What's needed is a seal between a ribbed housing and its rear plate, good for IP54 and for a housing at 100 °C. The joint is opened for repairs.

Both faces share an outline 42 wide and 50 high, upright to 38 and then leaning in 35 degrees. Its corners are rounded by 2 at the foot, 6 at the shoulder and 4 at the crown. Metal lands of 5 mm diameter hold the faces 0.5 apart. From the middle and the underside they stand at ±10.8/45.7 and ±14.5/4.8. Across the middle of the top, out to ±6.4, the housing has grooves 1.7 deep that are open to the outside. Beside them, out to ±9.6, they are 1 deep. The upright sides have such grooves too, up to 3.1 deep, and so has the underside, up to 3.2. Inside, the housing is open: a round of 33.4 about 0/30.4, and below it a chamber 36 wide, from 7 to 22.6. The chamber's middle, 23 wide, goes down to 5.3, and slots widen it to 38.1 between 8.2 and 10.2. At height 41 a slot 32.3 wide and 4.3 high crosses the round. Between opening and grooves, at least 1.2 of its face is left.

Nuts on the plate pass through the joint: two with 15.2 across corners at ±9/16.5, and two with 12.5 across corners at ±8/33.5. Light pipes run down the middle between heights 25.5 and 33.5. An earth spring, 2 wide and 3.2 high, reaches through to the plate at 0/18.8. Yearly need: 3,000.

The lands fix the gap at 0.5, so the gasket only has to be soft and thicker than that. Closed-cell silicone sponge, 0.8 thick, is squeezed by 0.3, or three eighths. It stands 100 °C and presses lightly enough not to bow a thin plate. A steel-rule die cuts it from sheet.

Holes of 5.2 clear the lands, and at least 1.3 of sponge runs round the outside of each. Along the middle of the top, the edge is cut back by 1.7 over a width of 13.2, so no sponge shows in those grooves. It does show in the others, but between their roots and the housing's opening 1.2 or more of it is squeezed all round.

One large window clears all four nuts, the earth spring and the light pipes. It is 16 high round the lower pair and 13.5 round the upper, which leaves 0.4 or more beside the nuts' corners. Separate holes would leave narrow bridges that seal nothing.

The part in FreeCAD (millimetres):

```python
"""Rear gasket."""

import math
import FreeCAD as App
import Part
from FreeCAD import Vector

WIDTH = 42
HEIGHT = 50
SHOULDER_Z, LEAN = 38, 35  # above this height the sides lean in by this angle
FOOT_R, SHOULDER_R, CROWN_R = 2, 6, 4
AXIS_Z = 30.4
GASKET_T = 0.8
STOP_D, STOP_SHIFT = 5, 0.6  # the plate is screwed onto lands round the screw channels, which keep the gap of 0.5
CROWN_SCREW, FOOT_SCREW = (10.8, 46.3), (14.5, 4.2)
COVER_SCREWS = [(side * y, z) for y, z in (CROWN_SCREW, FOOT_SCREW) for side in (-1, 1)]
RIB_PITCH = 3.3
TOP_GROOVE_DEPTHS = (1, 1.7, 1.7)  # from each side to the middle; the outer ones leave the gasket its width at the crown screws
M12_Y = 9
M12_Z = 16.5
M12_HEX = 14
M8_Y = 8
M8_Z = 33.5
M8_HEX = 11


def near(solid, y, z):
    """The upright edges of a solid at this point and at its mirror image."""
    return [e for e in solid.Edges
            if abs(abs(e.CenterOfMass.x) - y) < 1e-3 and abs(e.CenterOfMass.y - z) < 1e-3]


def envelope():
    """The outline that housing, rear plate and gasket share."""
    crown = WIDTH / 2 - (HEIGHT - SHOULDER_Z) * math.tan(math.radians(LEAN))
    half = [(WIDTH / 2, 0), (WIDTH / 2, SHOULDER_Z), (crown, HEIGHT)]
    points = [Vector(y, z, 0) for y, z in half + [(-y, z) for y, z in reversed(half)]]
    outline = Part.Face(Part.makePolygon(points + points[:1])).extrude(Vector(0, 0, GASKET_T))
    for corner, radius in zip(half, (FOOT_R, SHOULDER_R, CROWN_R)):
        outline = outline.makeFillet(radius, near(outline, *corner))
    return outline


STOPS = [(y, z + math.copysign(STOP_SHIFT, AXIS_Z - z)) for y, z in COVER_SCREWS]


def gasket_blank():
    """The gasket stops at the roots of the middle top grooves, and is squeezed over a width of 1.2 or more all round."""
    depth = max(TOP_GROOVE_DEPTHS)
    notch = Part.makeBox(4 * RIB_PITCH, 2 * depth, GASKET_T, Vector(-2 * RIB_PITCH, HEIGHT - depth, 0))
    notch = notch.makeFillet(1, near(notch, 2 * RIB_PITCH, HEIGHT - depth))
    stops = [Part.makeCylinder(STOP_D / 2 + 0.1, GASKET_T, Vector(y, z, 0)) for y, z in STOPS]
    return envelope().cut([notch] + stops)


def slot(y, z, width):
    """A slot across the gasket, with the centres of its round ends at -y and y."""
    r = width / 2
    a, b = Vector(-y, z - r, 0), Vector(y, z - r, 0)
    c, d = Vector(y, z + r, 0), Vector(-y, z + r, 0)
    wire = Part.Wire([
        Part.LineSegment(a, b).toShape(),
        Part.Arc(b, Vector(y + r, z, 0), c).toShape(),
        Part.LineSegment(c, d).toShape(),
        Part.Arc(d, Vector(-y - r, z, 0), a).toShape(),
    ])
    return Part.Face(wire).extrude(Vector(0, 0, GASKET_T))


middle_width = 2 * M8_Y + M8_HEX
middle = Part.makeBox(middle_width, M8_Z - M12_Z, GASKET_T, Vector(-middle_width / 2, M12_Z, 0))
window = slot(M12_Y, M12_Z, M12_HEX + 2).multiFuse([slot(M8_Y, M8_Z, M8_HEX + 2.5), middle]).removeSplitter()

result = gasket_blank().cut(window).removeSplitter()
Part.show(result)
```
